In a spring-applied holding brake, a moving plate is pushed on a friction disc by springs and pulled off it by an electromagnet. Design that plate. Angles are from the horizontal through the shaft axis.

- Magnet: inner pole 10.5 to 23 mm across, outer pole from 36.5 mm outward; travel 0.2 mm
- Four springs, 4 mm across, 35 N each, on a 43 mm circle at 19 degrees either side of the horizontal
- Four fixed spacers, 5 mm across and 7.2 mm long, on the same circle at 37 degrees; they guide the plate and take 1 Nm from it
- Friction disc 4 mm thick, rubbing between 33 and 37 mm
- Two M3 screws pass on a 45 mm circle, on the horizontal
- Leads pass above and below, outside 41.6 mm, over 72 degrees each
- Shaft 9.5 mm; surrounding bore 50.9 mm
- Held play below 0.7 degrees; 8,000 a year

The spacers leave 7.2 - 4 - 0.2 = 3 mm for the plate. It must carry flux and be flat on both sides, so I blank it from mild steel S235 and grind both faces.

A 49 mm disc with a 10.5 mm bore covers both poles and gives the springs a seat near the rim. Above and below, the rim is cut back to 41.6 mm for the leads; this still clears the 37 mm friction track.

Four notches, open at the rim and 5.2 mm wide, run on the 5 mm spacers. Their 0.2 mm of play at 21.5 mm radius is 0.5 degrees. A tighter notch would reduce it but risks sticking, and a stuck plate does not brake. The load is small: 1 Nm over four spacers is 12 N each. Two more notches, 4 mm wide, let the M3 screws pass.

CAD program (CadQuery, mm):

```python
"""Armature."""

import math
import cadquery as cq

FRAME = 58
BRAKE_D = 49
BRAKE_BORE = 10.5
BRAKE_CIRCLE = 43
CHANNEL_D, CHANNEL_ANGLE = 41.6, 72  # ways for the leads, above and below
MOUNT_ANGLE = 37
PLATE_T = 3
PLATE_CORNER_R = 1
GUIDE_NOTCH = 5.2
SCREW_NOTCH = 4
COVER_CIRCLE = 45


def polar(radius, angle):
    return radius * math.cos(math.radians(angle)), radius * math.sin(math.radians(angle))


def circle_of(diameter, count, start):
    return [polar(diameter / 2, start + k * 360 / count) for k in range(count)]


def four_at(diameter, angle):
    """Four points, mirrored about x and y."""
    return [polar(diameter / 2, a) for a in (angle, 180 - angle, 180 + angle, -angle)]


COVER_SCREWS = circle_of(COVER_CIRCLE, 2, 0)
BRAKE_SCREWS = four_at(BRAKE_CIRCLE, MOUNT_ANGLE)


def sector(outside, inside, start, size):
    middle, end = start + size / 2, start + size
    return (
        cq.Workplane("XY")
        .moveTo(*polar(inside / 2, start))
        .lineTo(*polar(outside / 2, start))
        .threePointArc(polar(outside / 2, middle), polar(outside / 2, end))
        .lineTo(*polar(inside / 2, end))
        .threePointArc(polar(inside / 2, middle), polar(inside / 2, start))
        .close()
    )


def is_rim_corner(edge):
    c = edge.Center()
    return abs(c.y) > 1 and min(abs(2 * math.hypot(c.x, c.y) - d) for d in (BRAKE_D, CHANNEL_D)) < 0.01


def brake_plate(thickness, notches=()):
    """A disc with a channel above and below; notches: (width, where they stand)."""
    disc = cq.Workplane("XY").circle(BRAKE_D / 2).extrude(thickness)
    for angle in (90, 270):
        disc = disc.cut(sector(FRAME, CHANNEL_D, angle - CHANNEL_ANGLE / 2, CHANNEL_ANGLE).extrude(thickness))
    for width, spots in notches:
        for x, y in spots:
            notch = (
                cq.Workplane("XY")
                .center(x * 1.2, y * 1.2)
                .slot2D(0.4 * math.hypot(x, y) + width, width, math.degrees(math.atan2(y, x)))
                .extrude(thickness)
            )
            disc = disc.cut(notch)
    return disc.edges("|Z").filter(is_rim_corner).fillet(PLATE_CORNER_R)


armature = (
    brake_plate(PLATE_T, [(GUIDE_NOTCH, BRAKE_SCREWS), (SCREW_NOTCH, COVER_SCREWS)])
    .faces(">Z")
    .workplane(origin=(0, 0, 0))
    .hole(BRAKE_BORE)  # it covers both poles
)

result = armature
```
